- A tubular link that seals a ceramic insulator into a stainless steel plate, where the two shrink differently after brazing.
- Datum: the plate's inner face. The plate is 1.8 mm thick with a 6.4 mm hole; the sleeve goes in from the vacuum side and must stop by itself.
- The next sleeve's axis is 7.9 mm away; a steel wall stands 4.05 mm from this one's axis.
- Insulator: a 5.56 mm barrel, its end 2 mm metallised up to a shoulder, then a 4.5 mm stem that runs out through the plate. Coating adds 0.05 mm to the barrel's diameter. The shoulder may sit up to 7 mm inside the plate.
- Load: 20 N along the axis, 1 bar, 450 °C bakes.
- 2,000 a year.

Kovar expands nearly like alumina, so the ceramic's joint stays lightly stressed. The steel's joint does not, and distance deals with that. The ceramic's seat starts 4 mm inside the plate, and 3.6 mm of that is plain wall, 0.56 mm thick. The distortion fades roughly as e^(−x/1 mm), so under 3% reaches the seat.

At the far end a 5.7 mm bore, 2 mm deep, takes the metallised barrel and stops its shoulder. With the coating on, the braze gap is 0.045 mm a side. The wall there is only 0.31 mm, which yields easily to the ceramic.

A ring 7.2 mm across and 0.4 mm thick rests on the plate. The 6.32 mm body leaves 0.04 mm a side in the hole and stands 0.8 mm out beyond it, with a rounded edge and a 4.8 mm bore round the stem.

At 2,000 a year, turning from bar is cheaper than paying for drawing tools.

CAD program (FreeCAD, mm):

```python
"""Sleeve. Brazed into the plate under its collar, and to the insulator only at its far end.

z = 0 is the plate's outer face and +z points to the air; the brief's datum, the inner face, is at z = -1.8.
"""

import FreeCAD as App
import Part
from FreeCAD import Vector

BRAZE_PLAY = 0.08
PLATE_T = 1.8
PLATE_HOLE = 6.4
COLLAR_H, COLLAR_R, COLLAR_BORE = 0.8, 0.5, 4.8
RING_D, RING_T = 7.2, 0.4  # seats the sleeve on the plate's inner face
FREE_L, FREE_BORE = 4, 5.2  # the sleeve flexes here, between the steel's braze and the ceramic's
BAND_L, BAND_BORE = 2, 5.7  # the insulator's brazed seat
SLEEVE_D = PLATE_HOLE - BRAZE_PLAY
SLEEVE_L = PLATE_T + FREE_L + BAND_L  # under the collar

end = Vector(0, 0, -SLEEVE_L)

sleeve = Part.makeCylinder(SLEEVE_D / 2, SLEEVE_L + COLLAR_H, end)
top_edges = [e for e in sleeve.Edges if e.CenterOfMass.z > COLLAR_H - 0.01]
sleeve = sleeve.makeFillet(COLLAR_R, top_edges)
sleeve = sleeve.fuse(Part.makeCylinder(RING_D / 2, RING_T, Vector(0, 0, -PLATE_T - RING_T))).removeSplitter()
sleeve = sleeve.cut(Part.makeCylinder(BAND_BORE / 2, BAND_L, end))
sleeve = sleeve.cut(Part.makeCylinder(FREE_BORE / 2, SLEEVE_L, end))
sleeve = sleeve.cut(Part.makeCylinder(COLLAR_BORE / 2, SLEEVE_L + 2 * COLLAR_H, end))

result = sleeve.removeSplitter()
Part.show(result)
```
